A removable bar across a server case holds the tops of the expansion cards and two spare drives. Datum: middle of the case's width; middle and top of the two ledges it lies on.

- Ledges: 100 long in y, M3 threads at x = ±200.5, y = ±32.
- Room: x = ±208 and 16 mm upward, to the cover.
- Card holders stand on the bar at any of seven places, from x = -51.8 every 20.32 to the left. Each sends a leg down, 14.8 wide, from y = -3 to 4, and takes an M3 screw at y = 10.
- Two drives hang below, between x = -35 and 193: 3.5-inch (holes 95.25 across, rows 44.45 and 76.2 from the first) or 2.5-inch (61.72 x 76.6).

Loads: 15 N of drives, and 74 N upward from one card. 4,000 a year.

Over a 401 mm span a flat 1 mm strip would sag about 12 mm with the drives' 15 N at its middle. Two legs, folded up to 13.5 mm overall, make the bar a channel with some 150 times the stiffness: about 0.1 mm. The legs end 2.5 mm under the cover. One card's 74 N at the holder nearest the middle gives about 66 MPa in them.

It is 1.0 mm galvanised steel, turret-punched and folded, 414 long and 100 wide, so it drops in with 1 mm at each end.

Seven windows, 16 x 25, pass the holders' legs. Behind each, a drawn collar gives the M3 screw 2.1 mm of thread. Slots at the ledges, 12 x 3.6, run along y and let the bar shift a little along the cards.

The drives have 3.8 mm holes in both patterns, centred at x = 20 and 140, so either size fits either place.

The part in FreeCAD (millimetres):

```python
"""Crossbar. Origin: the middle of the case's lower front edge; the middle and top of the ledges lie at y = 308, z = 203."""

import FreeCAD as App
import Part
from FreeCAD import Vector

T = 1  # sheet thickness and inside bend radius
COLLAR = {3: 1.1, 4: 1.2}  # height of a drawn collar, by its thread
RIM = 208
DRIVE_25, DRIVE_35 = (76.6, 61.72), (95.25, 44.45, 76.2)  # bottom holes of 2.5 in and 3.5 in drives
SLOT_PITCH = 20.32
SLOT_X = [-59.2 - i * SLOT_PITCH for i in range(8)]
LEDGE_Y = 308
LEDGE_Z = 203
LEDGE_LENGTH = 100
BAR_SCREW = (200.5, 32)
HOLDER_SCREW = 10
WINDOW = (16, 25)
LEG_WEB = 4
CARD_X = [x + 7.4 for x in SLOT_X[:7]]
LENGTH = 2 * (RIM - T)
HEIGHT = 13.5


def corners(x, y, width, height):
    return [(x + i * width / 2, y + j * height / 2) for i in (-1, 1) for j in (-1, 1)]


def rounded_block(width, height, z, radius):
    """Block along x, with its two long lower edges rounded."""
    block = Part.makeBox(LENGTH, width, height, Vector(-LENGTH / 2, LEDGE_Y - width / 2, z))
    edges = [e for e in block.Edges if e.BoundBox.ZMax < z + 0.01 and e.BoundBox.XLength > 1]
    return block.makeFillet(radius, edges)


def slot(length, width):
    """Slot along y, centred on the origin, through the sheet."""
    r = width / 2
    s = length / 2 - r
    a, b, c, d = Vector(r, s, 0), Vector(-r, s, 0), Vector(-r, -s, 0), Vector(r, -s, 0)
    outline = Part.Wire([
        Part.Arc(a, Vector(0, s + r, 0), b).toShape(),
        Part.LineSegment(b, c).toShape(),
        Part.Arc(c, Vector(0, -s - r, 0), d).toShape(),
        Part.LineSegment(d, a).toShape(),
    ])
    return Part.Face(outline).extrude(Vector(0, 0, T))


BAR_SCREWS = corners(0, LEDGE_Y, 2 * BAR_SCREW[0], 2 * BAR_SCREW[1])
HOLDER_SEATS = [(x, LEDGE_Y + HOLDER_SCREW) for x in CARD_X]

# the folded channel
channel = rounded_block(LEDGE_LENGTH - 2 * T, HEIGHT - T, LEDGE_Z + T, T)
bar = rounded_block(LEDGE_LENGTH, HEIGHT, LEDGE_Z, 2 * T).cut(channel)

# openings in the web
windows = [
    Part.makeBox(*WINDOW, T, Vector(x - WINDOW[0] / 2, LEDGE_Y + LEG_WEB + 1 - WINDOW[1], LEDGE_Z))
    for x in CARD_X
]
slots = [slot(12, 3.6).translated(Vector(x, y, LEDGE_Z)) for x, y in BAR_SCREWS]

rows = [LEDGE_Y + DRIVE_35[2] / 2 - step for step in (0, *DRIVE_35[1:])]  # SFF-8301: a 3.5 in drive has the first pair of holes, and either of the others
drive_holes = []
for x in (20, 140):  # two drives hang here
    drive_holes += [(x + s * DRIVE_35[0] / 2, y) for s in (-1, 1) for y in rows]
    drive_holes += corners(x, LEDGE_Y, *DRIVE_25[::-1])
screws = [Part.makeCylinder(1.9, T, Vector(x, y, LEDGE_Z)) for x, y in drive_holes]

bar = bar.cut(windows + slots + screws)

# drawn collars for the holder screws
thread = 3
depth = T + COLLAR[thread]
seats = [Vector(x, y, LEDGE_Z + T - depth) for x, y in HOLDER_SEATS]
bar = bar.fuse([Part.makeCylinder((thread + T) / 2, depth, seat) for seat in seats])
bar = bar.cut([Part.makeCylinder(thread / 2, depth, seat) for seat in seats])

result = bar.removeSplitter()
Part.show(result)
```
